Guard the belt idler on a slope mower's chassis floor. Origin: floor's top face on the centre line, x forward, y left, in mm.

1. The idler pulley, 150 in diameter, stands at x = -100, y = 52, and its screw's head is 51 high. Swung out to lay a belt, it reaches y = 159.
2. Its spring, 30 thick, runs lengthwise at y = 188.
3. A bulkhead's face is at x = -120. Behind it the belts have their own guard.
4. On the right, a fixed lip 54 high offers support from y = -95 to -79. It belongs to a fence of 2 mm sheet round the pulley ahead. Forward of x = 40 the fence's walls have their outer faces at y = ±95; the left one is 54 high, the right one 100.
5. An actuator 48 wide crosses overhead at x = -54, its underside 62 high.
6. Ahead, at x = 100, stands a pulley's hub, 76 in diameter and 56 high, with a shaft and nut on it that are taller than the actuator's underside. A separate hood covers it; the hood's rear foot fixes to this guard with two M6 screws at x = 0, y = ±66.
7. The floor has an M8 thread at x = 56, y = 130.
8. With the hood off, it must come out forwards from under the actuator. Belt heat must escape.
9. 40 a year.

Height is the tight dimension: 51 mm is taken below and 62 mm is the ceiling. A roof of 2 mm S235 with its top at 56 clears the screw's head by 3 mm and the actuator by 6 mm. Laser-cutting and folding suit a light guard in these numbers.

The left wall stands at y = 165, between the swung-out pulley and the spring. A short front wall ends in a foot with one hole for the floor's M8 thread. The right edge simply rests on the lip, so a single screw frees the guard once the hood is off.

To come out it must slide forwards past the shaft, so the roof has a notch 84 mm wide that passes the 76 mm hub with 4 mm a side. Two holes take press-in M6 nuts for the hood, and four slots of 110 x 6 mm let heat out.

The part in CadQuery (millimetres):

```python
"""Idler cover. x and y count as in the brief; the floor's top face is at z = 390."""

import math
import cadquery as cq

SIDES = (-1, 1)  # right, left
THIN = 2
MEDIUM = 3
CLEAR = {3: 3.2, 5: 5.5, 6: 6.6, 8: 9, 10: 11, 12: 13.5}
CLINCH_HOLE = {5: 6.4, 6: 8.7}
FLOOR_Z = 390
BULKHEADS = (-120, 470)  # their inner faces
OPENING_H = 52
GUARD_TOP, BELT_WAY, IDLER_WAY = FLOOR_Z + OPENING_H + THIN, 95, 165  # the guards of the main belts: height, half width, and left wall beside the idler
IDLER_COVER_X, IDLER_COVER_NOTCH, IDLER_COVER_BOLT = (BULKHEADS[0] + 3, 40), (-28, 42), (56, 130)
PULLEY_HOOD_BOLT = (0, 66)
COVER_TOP = GUARD_TOP + THIN

INSIDE, OUTSIDE = THIN, 2 * THIN  # radii of a bend: thin sheet is S235 and takes one thickness
RELIEF = 3 * THIN  # where two bends meet
CORNER = 1


def bend(plane, axis, length, s=1):
    """A quarter bend about the axis point, in the plane's first quadrant, or in its third with s = -1."""
    r, t, c = s * INSIDE, s * OUTSIDE, math.sqrt(0.5)
    return (
        cq.Workplane(plane, origin=axis)
        .moveTo(r, 0)
        .lineTo(t, 0)
        .threePointArc((t * c, t * c), (0, t))
        .lineTo(0, r)
        .threePointArc((r * c, r * c), (r, 0))
        .close()
        .extrude(length)
    )


def make_idler_cover():  # with the hood off, it slides forward from under the actuator; its notch passes the pulley's hub, shaft and nut
    (rear, front), (deep, half), top, sole, right = IDLER_COVER_X, IDLER_COVER_NOTCH, COVER_TOP, FLOOR_Z + THIN, MEDIUM - BELT_WAY
    near, far = BELT_WAY + 3, IDLER_WAY - 5  # the end wall's and the foot's sides
    side_end, end_end = front - RELIEF, IDLER_WAY - RELIEF  # where the roof's two bends stop

    roof = (
        cq.Workplane("XY", origin=(0, 0, top - THIN))
        .polyline([
            (rear, IDLER_WAY - OUTSIDE), (side_end, IDLER_WAY - OUTSIDE),
            (front - OUTSIDE, end_end), (front - OUTSIDE, near),
            (front - 8, BELT_WAY - 3), (front - 8, half), (deep, half),
            (deep, -half), (front - 8, -half), (front - 8, right), (rear, right),
        ])
        .close()
        .extrude(THIN)
        .edges("|Z")
        .filter(lambda e: e.Center().y < BELT_WAY)
        .fillet(CORNER)
    )
    side = (
        cq.Workplane("XZ", origin=(0, IDLER_WAY, 0))
        .polyline([
            (rear, top - OUTSIDE), (side_end, top - OUTSIDE),
            (front - 4, top - 12), (front - 4, sole), (rear, sole),
        ])
        .close()
        .extrude(THIN)
        .edges("|Y")
        .filter(lambda e: e.Center().z < top - 10)
        .fillet(CORNER)
    )
    end = (
        cq.Workplane("YZ", origin=(front - THIN, 0, 0))
        .polyline([
            (near, top - OUTSIDE), (near, sole + INSIDE), (far, sole + INSIDE),
            (far, top - 12), (end_end, top - OUTSIDE),
        ])
        .close()
        .extrude(THIN)
        .edges(cq.selectors.NearestToPointSelector((front - THIN / 2, far, top - 12)))
        .fillet(CORNER)
    )
    foot_start, foot_end = front + INSIDE, IDLER_COVER_BOLT[0] + 12
    foot = (
        cq.Workplane("XY", origin=(foot_start, near, FLOOR_Z))
        .box(foot_end - foot_start, far - near, THIN, centered=False)
        .edges("|Z and >X")
        .fillet(CORNER)
    )

    cover = (
        roof
        .union(bend("YZ", (rear, IDLER_WAY - OUTSIDE, top - OUTSIDE), side_end - rear))
        .union(side)
        .union(bend("XZ", (front - OUTSIDE, end_end, top - OUTSIDE), end_end - near))
        .union(end)
        .union(bend("XZ", (front + INSIDE, far, sole + INSIDE), far - near, s=-1))
        .union(foot)
    )

    roof_plane = cq.Workplane("XY", origin=(0, 0, top))
    return (
        cover
        .copyWorkplane(roof_plane)
        .center(-45, 125)
        .rarray(1, 14, 1, 4)
        .slot2D(110, 6)  # cooling air
        .cutBlind(-THIN)
        .copyWorkplane(cq.Workplane("XY", origin=(0, 0, sole)))
        .pushPoints([IDLER_COVER_BOLT])
        .hole(CLEAR[8], THIN)
        .copyWorkplane(roof_plane)
        .pushPoints([(PULLEY_HOOD_BOLT[0], s * PULLEY_HOOD_BOLT[1]) for s in SIDES])
        .hole(CLINCH_HOLE[6], THIN)
    )


result = make_idler_cover()
```
